An action camera of up to 80 g, 60 mm wide and 30 mm deep, rides on top of a racing quadcopter, and this is the platform under it. Four silicone dampers carry the platform 6 mm above the roof; they stand 33.2 mm apart along the aircraft and 34 mm across, and each ends in a soft button, 7.6 mm wide, above a 5 mm neck that is 1.5 mm long. The rotors turn at about 220 Hz in hover, and the camera on its dampers should swing far below that. The owner fits and removes the camera. Needed: 5,000 a year.

The dampers' necks are 1.5 mm long, so the sheet is 1.5 mm thick and the buttons close on it without play. Phenolic laminate is light and stiff enough for 0.8 N, and the flat outline is quickly routed.

A round lug of 4.4 mm radius surrounds each 5 mm damper hole and leaves 1.9 mm of material. That makes the plate about 42 × 43 mm. The damper's button squeezes through the hole and springs open above it, so no screws are needed. It stands 2 mm proud, so the camera goes on a pad.

Four windows take out material between the lugs and leave diagonal ribs from the centre to the dampers, the way the load runs. Their corners have 1.1 mm radii for the cutter. The front and rear edges are drawn in to 24 mm apart, and there is a 5 mm hole in the middle. The pad alone does not hold the camera when the aircraft rolls or flips. The owner must also put a hook-and-loop strap, at most 10 mm wide, over the camera and under the plate; it lies in the drawn-in edges and passes between the dampers.

CAD program (CadQuery, mm):

```python
"""Camera plate."""

import math
import cadquery as cq

PLATE_T = 1.5
DAMPER_X = 16.6
DAMPER_Y = 17
DAMPER_NECK = 5


def about_y(half):
    """The corners on one side of the y axis, and their mirror images."""
    return half + [(-x, y) for x, y in half[::-1]]


def at_damper_junction(edge):
    """Whether an upright edge lies where a damper pad meets the plate's sides."""
    c = edge.Center()
    return (abs(math.hypot(abs(c.x) - DAMPER_X, abs(c.y) - DAMPER_Y) - 4.4) < 0.01
            and abs(abs(c.y) - DAMPER_Y) > 0.01)


outline = about_y([(DAMPER_X + 1, -DAMPER_Y - 1.5), (DAMPER_X + 1.5, -13.5), (12, -5.5), (12, 5.5),
                   (DAMPER_X + 1.5, 13.5), (DAMPER_X + 1, DAMPER_Y + 1.5)])
pads = cq.Workplane("XY").rarray(2 * DAMPER_X, 2 * DAMPER_Y, 2, 2).circle(4.4).extrude(PLATE_T)

plate = (
    cq.Workplane("XY")
    .polyline(outline).close()
    .extrude(PLATE_T)
    .edges("|Z")
    .edges(cq.selectors.BoxSelector((-13, -6, -1), (13, 6, PLATE_T + 1)))
    .fillet(3)
    .union(pads)
    .edges("|Z").filter(at_damper_junction)
    .fillet(1.5)
)

plate = (
    plate.faces(">Z").workplane(origin=(0, 0, 0))
    .rarray(2 * DAMPER_X, 2 * DAMPER_Y, 2, 2)
    .hole(DAMPER_NECK)
    .faces(">Z").workplane(origin=(0, 0, 0))
    .hole(5)
)

for corners in (
    [(0, 4), (12, 14.5), (-12, 14.5)],
    [(4.8, 2), (8.4, 5.4), (8.4, -5.4), (4.8, -2)],
):
    window = cq.Workplane("XY").polyline(corners).close().extrude(PLATE_T).edges("|Z").fillet(1.1)
    plate = plate.cut(window).cut(window.rotate((0, 0, 0), (0, 0, 1), 180))

result = plate
```
